- Covers the cantilever arm of a benchtop pipetting robot: it closes the cable channel in the arm's right face and roofs the toothed belt along its left.
- Datum: the beam's left face, front end and underside (x right, y back, z up). The beam is 25 wide, 376 long and 77 high. Its upper right edge is cut back 1.5 mm.
- Threads in the right face: M4 at z 20, y 24, 84 and 326; M3 for an outside cable saddle at y 148, z 23 and 43. In the top: M4 for a knob at x 6.5, y 10.
- The cable is laid last. It is tied to a 12.5 mm base in the channel at y 234, z 41, then runs out to the saddle.
- The belt reaches x -8.4. Its moving clamp reaches z 67.2, and the head's plate passes at x -16.
- The head also passes above, at z 81.5. An end cap closes the front and seats on the beam's end.
- Wiped daily with 70% ethanol. 300 a year.

One sheet can serve both sides of the beam, so I fold it twice: a wall down the right face, a top 40 mm wide, and a short lip on the left. It is 1.5 mm 5052 aluminium, laser-cut, bent and anodised black. The alloy bends well to the 1.5 mm inside radius, and the beam's cut-back edge leaves room for that bend.

The top reaches x -13.5, 5.1 mm beyond the belt's edge and 2.5 mm short of the head's plate. The lip is 9 mm deep and ends at z 69.5, so the belt clamp's screws pass 2.3 mm below it. A deeper lip would soon meet them.

A window of 78 x 31 mm in the right wall lies over the tie base. The cable can be tied and led out with the cover already in place. Its corners have a 6 mm radius.

The sheet is 373.7 mm long. It starts 0.3 mm behind the beam's front end, so the end cap seats on the beam and not on the sheet.

The part in CadQuery (millimetres):

```python
"""Arm cover. x 0 is the beam's left face; the beam's front end lies at y 64 and its underside at z 177."""

import cadquery as cq

BOTH = (-1, 1)
SHEET = 1.5
ARM_T = 25
ARM_Y = (64, 440)
ARM_Z = (177, 254)
ARM_COVER_X = (-13.5, ARM_T + SHEET)
ARM_COVER_Z = (176, ARM_Z[1] + SHEET)
KNOB_AT = (6.5, 74)
SADDLE_PITCH = 20
ARM_SADDLE = (212, 210)
CLEARANCE = {3: 3.4, 4: 4.5}
COVER_SCREWS = [(y, 197) for y in (88, 148, 390)]
SADDLE_SCREWS = [(ARM_SADDLE[0], ARM_SADDLE[1] + s * SADDLE_PITCH / 2) for s in BOTH]

(x0, x1), (z0, z1), t = ARM_COVER_X, ARM_COVER_Z, SHEET

cover = (
    cq.Workplane("XZ", origin=(0, ARM_Y[1] - 2, 0))
    .moveTo(x1, z0)
    .lineTo(x1, z1 - 2 * t)
    .tangentArcPoint((-2 * t, 2 * t))
    .lineTo(x0 + 2 * t, z1)
    .tangentArcPoint((-2 * t, -2 * t))
    .lineTo(x0, z1 - 9)
    .lineTo(x0 + t, z1 - 9)
    .lineTo(x0 + t, z1 - 2 * t)
    .tangentArcPoint((t, t))
    .lineTo(x1 - 2 * t, z1 - t)
    .tangentArcPoint((t, -t))
    .lineTo(x1 - t, z0)
    .close()
    .extrude(ARM_Y[1] - ARM_Y[0] - 2.3)
)

side = cq.Workplane("YZ", origin=(ARM_T, 0, 0))

# cable entry
entry = side.center((232 + 310) / 2, (203 + 234) / 2).rect(310 - 232, 234 - 203).extrude(t).edges("|X").fillet(6)

knob_hole = cq.Workplane("XY", origin=(*KNOB_AT, z0)).circle(CLEARANCE[4] / 2).extrude(z1 - z0)
cover_holes = side.pushPoints(COVER_SCREWS).circle(CLEARANCE[4] / 2).extrude(t)
saddle_holes = side.pushPoints(SADDLE_SCREWS).circle(CLEARANCE[3] / 2).extrude(t)

result = cover.cut(entry).cut(knob_hole).cut(cover_holes).cut(saddle_holes)
```
